All power, signal and air lines of a small robot arm enter through an opening in the back of its cast base, and this part closes the opening and carries the two connections. Measured to the robot's left from the base's centreline and up from its foot, the opening spans ±53 and 28 to 118 mm with a gasket round it, and the casting has M4 threads at (±58.5, 24), (±58.5, 84), (±47, 124), (0, 24) and (0, 124); the plug housing, centred on (0, 52), has a 4 mm flange and needs an 86 x 35 mm cut-out and four M4 screws on a 103 x 32 mm rectangle, while the air union has an M10 x 1.5 thread and sits at (-30, 96). Coolant splashes the outside, fitters plug and unplug by hand, and 3,000 are needed a year.

The part is flat and needs threads for both connections, so I cut it by laser from 4 mm mild steel and tap it directly. That gives the M10 union 4 / 1.5 = 2.7 turns and the M4 screws 5.7, and no loose nuts are needed inside the base.

The outline is 128 x 112 mm. It leaves 5.5 mm from the side screws to the edge and covers the gasket all round. Eight 4.5 mm clearance holes match the casting; the widest gap between screws is 60 mm, which a 4 mm plate bridges.

The housing's screws sit at ±51.5, right beside the opening's edge. M4 x 8 screws end flush with the back, since flange and plate are 4 mm each, so they cannot touch the casting. The plate is deburred and painted with its threads masked. The threads in plate and casting all run through to the inside, so the union and every screw go in with removable thread locker, which also keeps coolant from creeping in along them.

The part in FreeCAD (millimetres):

```python
"""Connector plate."""

import FreeCAD as App
import Part
from FreeCAD import Vector


def grid(us, vs):
    return [(u, v) for u in us for v in vs]


def oblong(u0, u1, v0, v1, radius):
    r = radius
    z_dir = Vector(0, 0, 1)
    return Part.Face(Part.Wire([
        Part.makeLine(Vector(u0 + r, v0, 0), Vector(u1 - r, v0, 0)),
        Part.makeCircle(r, Vector(u1 - r, v0 + r, 0), z_dir, 270, 360),
        Part.makeLine(Vector(u1, v0 + r, 0), Vector(u1, v1 - r, 0)),
        Part.makeCircle(r, Vector(u1 - r, v1 - r, 0), z_dir, 0, 90),
        Part.makeLine(Vector(u1 - r, v1, 0), Vector(u0 + r, v1, 0)),
        Part.makeCircle(r, Vector(u0 + r, v1 - r, 0), z_dir, 90, 180),
        Part.makeLine(Vector(u0, v1 - r, 0), Vector(u0, v0 + r, 0)),
        Part.makeCircle(r, Vector(u0 + r, v0 + r, 0), z_dir, 180, 270),
    ]))


CLEAR = {3: 3.4, 4: 4.5, 5: 5.5, 10: 11}
TAPPED_PLATE = 4
PANEL = oblong(-64, 64, 18, 130, 5)
PANEL_ROWS = (24, 84, 124)
PANEL_SCREWS = grid((-58.5, 58.5), PANEL_ROWS[:2]) + grid((-47, 47), PANEL_ROWS[2:]) + grid((0,), PANEL_ROWS[::2])
INLET, AIR_INLET, AIR_THREAD = (0, 52), (-30, 96), 10
INLET_CUTOUT = (86, 35)
INLET_PITCH = (103, 32)
INLET_SCREWS = grid(*((c - p / 2, c + p / 2) for c, p in zip(INLET, INLET_PITCH)))


def flat_piece(outline, thickness, holes=(), windows=()):
    """A piece of sheet with round holes [(d, places)] and windows."""
    part = outline.extrude(Vector(0, 0, thickness))
    for d, places in holes:
        for u, v in places:
            part = part.cut(Part.makeCylinder(d / 2, thickness + 2, Vector(u, v, -1)))
    for window in windows:
        part = part.cut(window.extrude(Vector(0, 0, thickness)))
    return part


(y, z), (w, h) = INLET, INLET_CUTOUT
holes = [(CLEAR[4], PANEL_SCREWS), (4, INLET_SCREWS), (AIR_THREAD, [AIR_INLET])]

result = flat_piece(PANEL, TAPPED_PLATE, holes, [oblong(y - w / 2, y + w / 2, z - h / 2, z + h / 2, 3)])
Part.show(result)
```
